- Lies inside a belt housing's wall and holds a servo motor that sits outside it. Motor and plate slide together, 1.5 mm each way, to tension the belt.
- Datum: motor axis and the wall's inner face.
- Motor: four M4 screws on a 70 circle at 45°, through the wall's slots.
- Two more M5 screws clamp the plate to the wall, 44.5 towards the driven shaft, 19 above and below.
- Chamber: 58 high, centred on the axis, outer wall 36 away, corner radius 11.
- A socket's flange, Ø13, stands 54 towards the driven shaft.
- The motor's shaft passes through. The pulley's hub, Ø38, begins 4.5 from the wall and its Ø48 flange 14.5.
- The motor is pulled outward with 130 N to tension the belt, which puts 65 N in each strand.
- 200 are needed each year.

Loose nuts would have to be held inside the housing while the motor is pulled outward, so this plate is the nut for all six screws. Steel S235 holds threads at 5 mm thickness: seven turns of M4 and six of M5. It is laser-cut, then drilled and tapped in a jig.

At 57.6 high it slides between the chamber's walls with 0.2 mm above and below, and so keeps the motor level while it is pulled outward. With the plate centred, its 4.5 mm corners just clear the chamber's 11 mm corners at the outer end of the travel.

The plate reaches 51 mm towards the driven shaft to take the two clamp screws. These hold the setting while a motor is changed. A notch 7.5 deep and 17 wide between them clears the socket's flange by at least 2 mm at the end of the travel. The 47 mm window leaves 4.5 mm round the hub.

The model, in build123d:

```python
"""Motor plate, the nut for all six screws. The origin lies on the driven shaft's axis, at the wall's inner face; the motor's axis is at MOTOR_AT, and z points into the chamber."""

import math
from build123d import *

AXIS_Z = 31  # height of the driven shaft
HOUSING_H = 66
MOTOR_AT = (-120, HOUSING_H / 2 - AXIS_Z)
MOTOR_PCD = 70
CLAMP_AT = (44.5, 19)  # from the motor's axis; these two screws keep the setting while a motor is changed
MOTOR_PLATE_X, MOTOR_PLATE_H, MOTOR_PLATE_T, MOTOR_PLATE_R = (-29, 51), 57.6, 5, 4.5  # guided between the housing's walls
MOTOR_WINDOW, MOTOR_PLATE_NOTCH = 47, (7.5, 17, 3)  # notch round the socket's flange: depth, width, radius
HANG = (Align.CENTER, Align.CENTER, Align.MAX)


def on_circle(d, angles, centre=(0, 0)):
    return [(centre[0] + d / 2 * math.cos(math.radians(a)), centre[1] + d / 2 * math.sin(math.radians(a))) for a in angles]


MOTOR_SCREWS = on_circle(MOTOR_PCD, (45, 135, 225, 315), MOTOR_AT)
CLAMP_SCREWS = [(MOTOR_AT[0] + CLAMP_AT[0], MOTOR_AT[1] + side * CLAMP_AT[1]) for side in (-1, 1)]


def at_height(z, places):
    return Locations(*[(*p, z) for p in places])


def drill(d, deep):
    Cylinder(d / 2, deep, align=HANG, mode=Mode.SUBTRACT)


(outer, inner), (deep, wide, radius) = MOTOR_PLATE_X, MOTOR_PLATE_NOTCH
with BuildPart() as plate:
    with BuildSketch():
        with Locations(MOTOR_AT):
            with Locations(((outer + inner) / 2, 0)):
                RectangleRounded(inner - outer, MOTOR_PLATE_H, MOTOR_PLATE_R)
            with Locations((inner, 0)):
                RectangleRounded(2 * deep, wide, radius, mode=Mode.SUBTRACT)
            Circle(MOTOR_WINDOW / 2, mode=Mode.SUBTRACT)
    extrude(amount=MOTOR_PLATE_T)
    with at_height(MOTOR_PLATE_T, MOTOR_SCREWS):
        drill(4, MOTOR_PLATE_T)
    with at_height(MOTOR_PLATE_T, CLAMP_SCREWS):
        drill(5, MOTOR_PLATE_T)

result = plate.part
```
